We need the turning half of a track arm's pivot, two per robot and 120 a year. The part sits inside a crossed roller bearing and carries the arm and the wheel's hollow spindle.

Take z = 0 at the face where the arm bears, positive outward. The bearing's inner ring has a 100 mm bore and lies from z = -22 to -9. A loose sleeve of the same bore fills the space from -9 to 0, and the arm presses on it, so the ring has to be held from behind. The housing's bore behind the bearing is 114.5 mm.

The spindle has a 67.94 mm spigot that reaches 3 mm below z = 0. Eight M8 screws on an 84 mm circle pass through spindle and arm and enter this part by 15 mm. A gearmotor's drive shaft, 17 mm across flats, runs through the centre.

The wheel's load gives a moment of 240 N m at the bearing.

A plain flanged ring does this job. The outside is a 99.98 mm journal, close in the bearing's bore, and behind it a 108 mm shoulder, 2.5 mm long, on which the inner ring seats. When the arm's screws are tightened, arm, sleeve, ring and shoulder are clamped in one stack.

The bore is 68 mm right through. It centres the spindle's spigot and leaves ample room for the drive shaft. That makes the wall 16 mm, so the M8 threads on their 84 mm circle have 4 mm of metal inside and out.

Those threads are only 15 mm engaged and carry the wheel's moment, so I use 7075-T6, which holds them better than 6061. They run through the full 24.5 mm, which is simpler to tap than a blind hole. There are no dowel holes on that circle: the arm has no holes to match, and a pivot that turns freely passes on no torque that would need dowels. Two reamed 8 mm holes would be work for nothing.

It is turned from heavy tube, then drilled and tapped on the mill.

The model, in CadQuery:

```python
"""Pivot hub."""

import cadquery as cq

LEAD = 0.5  # lead-in chamfer
TIGHT = 0.02

# Sizes of the large joint drive. Its output face is z = 0, and the rest lies behind
ring = (100, 125, 13)  # bore, diameter and width
sleeve = 108
retainer_t = 6.5
out_circle = 84
out_bolts = 8
out_bolt = 8
recess = 68
retainer_top = -2.5

face = retainer_top - retainer_t  # of the piece that carries the bearing
ring_z = face - ring[2]
boss_z = ring_z - 3
back = boss_z + 0.5

journal, shoulder = (ring[0] - TIGHT) / 2, sleeve / 2

# a free pivot passes on no torque, so it has no dowels
result = (
    cq.Workplane("XY")
    .circle(journal)
    .circle(recess / 2)
    .extrude(back)
    .union(
        cq.Workplane("XY", origin=(0, 0, back))
        .circle(shoulder)
        .circle(recess / 2)
        .extrude(ring_z - back)
    )
    .faces("<Z or >Z")
    .edges()
    .chamfer(LEAD)
    .faces(">Z")
    .workplane(origin=(0, 0, 0))
    .polarArray(out_circle / 2, 180 / out_bolts, 360, out_bolts)
    .hole(out_bolt)
)
```
